This is the standing body of a small hand-tightened bench vise. It carries the fixed jaw and the nut for the lead screw. Distances run from the fixed gripping face, the sliding plane and the centreline.

- Moving jaw: 58 mm wide, 18 mm long, 15 mm high, travel 55 mm. Its tongue starts 1.2 mm behind its gripping face and ends flush with its back, in R2 corners; it is 18.6 mm wide, narrows 3 degrees a side and reaches 10.85 mm down.
- Below the tongue: a keeper 25 mm wide and 4 mm thick, with 2.2 mm screw heads.
- Lead screw: M10 x 1.5, axis 6 mm up; its knob's hub comes to 90.5 mm.
- M5 screws enter the fixed jaw's top by 9.2 mm at any of four places, 7 mm behind the face, 8 and 18 mm off centre. Two at a time hold pegs for round work, which together take a grip of 450 N.
- Table: M6 cap screws, 12 mm washers, rows 40 mm apart, spacing 25 to 40 mm, heads below the sliding plane.
- Grip 1,000 N, overload 2,200 N.
- Dust, oil; light weight matters.
- 50,000 a year.

The clamping force pulls the fixed jaw and the screw's nut apart, so both belong in one piece. At this volume I die cast it in A380 aluminium, hollow below with 3 mm walls, and paint it with the threads masked. Only the gripping face is milled; the ways stay as cast.

The sliding plane is 18 mm above the bench. Tongue, keeper and heads take 17.05 mm of that. The guide slot is 19 mm wide, 0.2 mm clear of the tongue on each side. It ends at the boss in R2 corners, and two deep ribs run from the boss to the rear bolt pads, because the boss's foot takes the thrust in bending.

The drafted boss leaves about 13.3 mm of M10 thread at the axis. At the M5 holes the metal is 7.5 mm thick, or 1.5 diameters. Nothing keeps a hand from putting its full 2,200 N on the pegs, nearly five times their 450 N, so the vise's instructions must keep them to light work.

Bolt ledges lie 8.5 mm down, enough for 7.6 mm of head and washer. Their slots are 7 mm wide, to leave the washer a seat, and give 9 mm of adjustment.

The model, in FreeCAD:

```python
"""Base. x runs from the fixed jaw's outer end and z from the bench:
the gripping face is at x = 18.5, the sliding plane at z = 18."""

import FreeCAD as App
import Part
from FreeCAD import Vector
from math import cos, degrees, radians, sin, tan

DRAFT, CORE_DRAFT = 2, 3
SLOPE, CORE_SLOPE = tan(radians(DRAFT)), tan(radians(CORE_DRAFT))
EDGE_R = 0.8
WALL, RIB, CORE_R, DEEP_CORE_R = 3, 2.5, 1.5, 2
TAPPED_WALL = 7.5  # under the pegs
FACE_STOCK = 0.3  # milled off the gripping faces together with their draft
BASE_L, BASE_W, BASE_R = 106, 60, 3
BED_Z, DECK_Z, TOP_Z = 18, 16, 33
FACE_X, STEP_X, STEP_RUN = 18.5, 86.5, 1.5
BEVEL = 4
BOSS_X, BOSS_R, BOSS_LEAN, AXIS_Z = 91.5, 10, 5, 24
GUIDE_W, GUIDE_END_R = 19, 2  # the slot ends in wide corners, where the boss's foot carries the screw's thrust
GUIDE_X, RUNNER_Z = 19.4, 7.5
RECESS_X, RECESS_PITCH_X, RECESS_PITCH_Y = 52.5, 33, 40
RECESS_L, RECESS_W, RECESS_R, LEDGE_Z = 24, 15, 0.5, 9.5
STAY_X = RECESS_X + RECESS_PITCH_X / 2  # two ribs of full depth tie the boss to the rear bolt pads
BOLT_SLOT_W = 7  # ISO 4762 M6 table bolts on ISO 7089 washers; kept narrow to give the washer a seat
JAW_L = 18
JAW_H = TOP_Z - BED_Z
KEEPER_W = 25
CHANNEL_W = KEEPER_W + 3  # the keeper's way between the bolt pads
PEG_SETBACK, PEG_YS = 7, (18, 8, -8, -18)
PEG_D = 5
SCREW_D = 10
RECESSES = [(RECESS_X + i * RECESS_PITCH_X / 2, j * RECESS_PITCH_Y / 2) for i in (-1, 1) for j in (-1, 1)]


def plate(x1, x2, width):
    """A plate 1 mm thick on the bench, centred on the x axis."""
    return Part.makeBox(x2 - x1, width, 1, Vector(x1, -width / 2, 0))


def corners(solid):
    """The upright edges of a plate."""
    return [e for e in solid.Edges if e.BoundBox.ZLength > 0.5]


def floor(solid):
    """The underside of a plate."""
    return min(solid.Faces, key=lambda f: f.CenterOfMass.z)


def recess_outlines(width):
    """Level slots of the given width around the centres of the recesses."""
    a, r = (RECESS_L - RECESS_W) / 2, width / 2
    outlines = []
    for x, y in RECESSES:
        edges = [
            Part.LineSegment(Vector(x - a, y - r, 0), Vector(x + a, y - r, 0)),
            Part.Arc(Vector(x + a, y - r, 0), Vector(x + a + r, y, 0), Vector(x + a, y + r, 0)),
            Part.LineSegment(Vector(x + a, y + r, 0), Vector(x - a, y + r, 0)),
            Part.Arc(Vector(x - a, y + r, 0), Vector(x - a - r, y, 0), Vector(x - a, y - r, 0)),
        ]
        outlines.append(Part.Face(Part.Wire([e.toShape() for e in edges])))
    return outlines


def across(points):
    """A profile in x and z, extruded over more than the width of the base."""
    profile = [Vector(x, -BASE_W, z) for x, z in points]
    return Part.Face(Part.makePolygon(profile + profile[:1])).extrude(Vector(0, 2 * BASE_W, 0))


def along_x(edge):
    return edge.BoundBox.YLength < 0.01 and edge.BoundBox.ZLength < 0.01


def drafted(outline, height, end_r=0, angle=CORE_DRAFT):
    """A level outline extruded up, or down if height is negative, narrowing toward its rounded end."""
    inset = abs(height) * tan(radians(angle))
    sides, rim = [], []
    for edge in outline.OuterWire.OrderedEdges:
        first, last = edge.ParameterRange
        params = (first, (first + last) / 2, last)
        start = [edge.valueAt(p) for p in params]
        inward = [Vector(0, 0, 1).cross(edge.tangentAt(p)) for p in params]
        if outline.distToShape(Part.Vertex(start[1] + inward[1] * 0.1))[0] > 0.01:
            inward = [v * -1 for v in inward]
        end = [p + v * inset + Vector(0, 0, height) for p, v in zip(start, inward)]
        if isinstance(edge.Curve, Part.Circle):
            slant = Part.LineSegment(start[0], end[0]).toShape()
            sides.append(slant.revolve(edge.Curve.Center, edge.Curve.Axis, degrees(last - first)))
            rim.append(Part.Arc(end[0], end[1], end[2]).toShape())
        else:
            sides.append(Part.Face(Part.makePolygon([start[0], start[2], end[2], end[0], start[0]])))
            rim.append(Part.LineSegment(end[0], end[2]).toShape())
    solid = Part.makeSolid(Part.makeShell([outline, Part.Face(Part.Wire(rim))] + sides))
    if end_r:
        solid = solid.makeFillet(end_r, [e for e in solid.Edges if abs(e.CenterOfMass.z - height) < 0.01])
    return solid


def guide_outline(length, width):
    """The plan of the guide slot, and of the tongue that runs up to its end."""
    guide = plate(-length / 2, length / 2, width)
    guide = guide.makeFillet(EDGE_R, [e for e in corners(guide) if e.CenterOfMass.x < 0])
    guide = guide.makeFillet(
        GUIDE_END_R, [e for e in corners(guide) if e.CenterOfMass.x > length / 2 - 0.01]
    )
    return floor(guide)


def base_hollow():
    """The room under the base: open below the runners, cells between ribs above them"""
    level = RUNNER_Z - 2 * EDGE_R
    rim = WALL + level * CORE_SLOPE
    up = Vector(0, 0, 1)
    hollow = []
    plan = (
        plate(WALL, BASE_L - WALL, BASE_W - 2 * WALL)
        .cut([slot.extrude(up) for slot in recess_outlines(RECESS_W)])
        .cut(plate(STAY_X, STAY_X + BASE_L, CHANNEL_W + 2 * RIB))
        .fuse(plate(WALL, BASE_L - WALL, CHANNEL_W))
        .removeSplitter()
    )
    for cell in plan.Solids:
        outline = floor(cell.makeFillet(CORE_R, corners(cell)))
        hollow.append(drafted(outline, RUNNER_Z, EDGE_R))
    # Under the fixed jaw, with a rib between each pair of peg holes
    rib_y = (PEG_YS[0] + PEG_YS[1]) / 2
    plan = plate(rim, FACE_X - WALL, BASE_W - 2 * rim).cut(
        [Part.makeBox(BASE_L, RIB, 1, Vector(0, y - RIB / 2, 0)) for y in (-rib_y, rib_y)]
    )
    for cell in plan.Solids:
        outline = floor(cell.makeFillet(DEEP_CORE_R, corners(cell)))
        hollow.append(drafted(outline, TOP_Z - TAPPED_WALL - level, EDGE_R).translated(Vector(0, 0, level)))
    # Under the ways, the rear deck and the boss
    plan = (
        plate(FACE_X, BASE_L - rim, BASE_W - 2 * rim)
        .cut(plate(-BASE_L, BASE_L, GUIDE_W + 2 * WALL))
        .cut([slot.extrude(up) for slot in recess_outlines(RECESS_W + 2 * RIB)])
        .cut(plate(STAY_X, STAY_X + BASE_L, CHANNEL_W + 2 * (RIB + level * CORE_SLOPE)))
        .removeSplitter()
    )
    for cell in plan.Solids + [plate(BOSS_X + WALL, BASE_L - rim, GUIDE_W - 2 * WALL)]:
        outline = floor(cell.makeFillet(CORE_R, corners(cell)))
        roof = (BED_Z if outline.CenterOfMass.x < STEP_X else DECK_Z) - WALL
        hollow.append(drafted(outline, roof - level, EDGE_R).translated(Vector(0, 0, level)))
    # The bolt slots are cored from below, so that they are narrowest at the ledge
    for slot in recess_outlines(BOLT_SLOT_W + 2 * LEDGE_Z * CORE_SLOPE):
        hollow.append(drafted(slot, LEDGE_Z))
    return hollow[0].multiFuse(hollow[1:]).removeSplitter()


def base_casting():
    """Bed, fixed jaw and round-topped screw boss as one casting, before machining."""
    lean = radians(BOSS_LEAN)
    crown_y, crown_z = BOSS_R * cos(lean), AXIS_Z + BOSS_R * sin(lean)
    foot = BOSS_R / cos(lean) + AXIS_Z * tan(lean)
    front = BOSS_X - BED_Z * CORE_SLOPE
    boss_side = across([
        (front, 0),
        (BASE_L, 0),
        (BASE_L - 2 * AXIS_Z * SLOPE, 2 * AXIS_Z),
        (front + 2 * AXIS_Z * CORE_SLOPE, 2 * AXIS_Z),
    ])
    left, right = Vector(0, -crown_y, crown_z), Vector(0, crown_y, crown_z)
    boss_edges = [
        Part.LineSegment(Vector(0, foot, 0), right),
        Part.Arc(right, Vector(0, 0, AXIS_Z + BOSS_R), left),
        Part.LineSegment(left, Vector(0, -foot, 0)),
        Part.LineSegment(Vector(0, -foot, 0), Vector(0, foot, 0)),
    ]
    boss = Part.Face(Part.Wire([e.toShape() for e in boss_edges])).extrude(Vector(BASE_L, 0, 0))
    boss = boss.common(boss_side)
    boss = boss.makeFillet(EDGE_R, [e for e in boss.Edges if e.BoundBox.ZLength > 1])

    plan = plate(0, BASE_L, BASE_W)
    base = drafted(floor(plan.makeFillet(BASE_R, corners(plan))), TOP_Z, angle=DRAFT)
    # Bevel of the fixed jaw; ways and rear deck
    bevel, face = BEVEL + TOP_Z * SLOPE, FACE_X + FACE_STOCK
    base = base.cut(across([(0, TOP_Z - bevel), (bevel, TOP_Z), (0, TOP_Z)])).cut(
        across([
            (face, TOP_Z),
            (face + JAW_H * SLOPE, BED_Z),
            (STEP_X, BED_Z),
            (STEP_X + STEP_RUN, DECK_Z),
            (BASE_L, DECK_Z),
            (BASE_L, TOP_Z),
        ])
    )
    # All upper edges but the two inner corners, at the foot of the jaw and of the step
    inner = [(face + JAW_H * SLOPE, BED_Z), (STEP_X + STEP_RUN, DECK_Z)]
    base = base.makeFillet(EDGE_R, [
        e for e in base.Edges
        if e.BoundBox.ZMin > RUNNER_Z
        and not any(abs(e.CenterOfMass.x - x) < 0.01 and abs(e.CenterOfMass.z - z) < 0.01 for x, z in inner)
    ])
    base = base.fuse(boss).removeSplitter()
    base = base.makeFillet(EDGE_R, [
        e for e in base.Edges
        if along_x(e)
        and BOSS_X < e.CenterOfMass.x < BASE_L
        and abs(e.CenterOfMass.y) < foot
        and RUNNER_Z < e.CenterOfMass.z < BED_Z
    ])
    base = base.cut(base_hollow())
    # Guide slot
    guide = drafted(guide_outline(BOSS_X - GUIDE_X, GUIDE_W), RUNNER_Z - BED_Z)
    base = base.cut(guide.translated(Vector((GUIDE_X + BOSS_X) / 2, 0, BED_Z))).removeSplitter()
    base = base.makeFillet(RECESS_R, [
        e for e in base.Edges
        if along_x(e)
        and GUIDE_X < e.CenterOfMass.x < STEP_X
        and abs(e.CenterOfMass.y) < GUIDE_W / 2 + 0.1
        and abs(e.CenterOfMass.z - BED_Z) < 0.1
    ])
    # Recesses for the bolt heads
    for slot in recess_outlines(RECESS_W):
        base = base.cut(drafted(slot, LEDGE_Z - BED_Z, RECESS_R).translated(Vector(0, 0, BED_Z)))
    return base.makeFillet(RECESS_R, [
        e for e in base.Edges
        if abs(e.CenterOfMass.z - BED_Z) < 0.01
        and abs(e.CenterOfMass.x - RECESS_X) < (RECESS_PITCH_X + RECESS_L) / 2
        and abs(abs(e.CenterOfMass.y) - RECESS_PITCH_Y / 2) < RECESS_W / 2 + 0.01
    ])


# milled gripping face
result = base_casting().cut(Part.makeBox(JAW_L, BASE_W, JAW_H, Vector(FACE_X, -BASE_W / 2, BED_Z)))
result = result.removeSplitter()
for y in PEG_YS:
    result = result.cut(
        Part.makeCylinder(
            PEG_D / 2, TAPPED_WALL + EDGE_R, Vector(FACE_X - PEG_SETBACK, y, TOP_Z), Vector(0, 0, -1)
        )
    )
# the lead screw's nut
result = result.cut(
    Part.makeCylinder(SCREW_D / 2, BASE_L - BOSS_X, Vector(BASE_L, 0, AXIS_Z), Vector(-1, 0, 0))
)
Part.show(result)
```
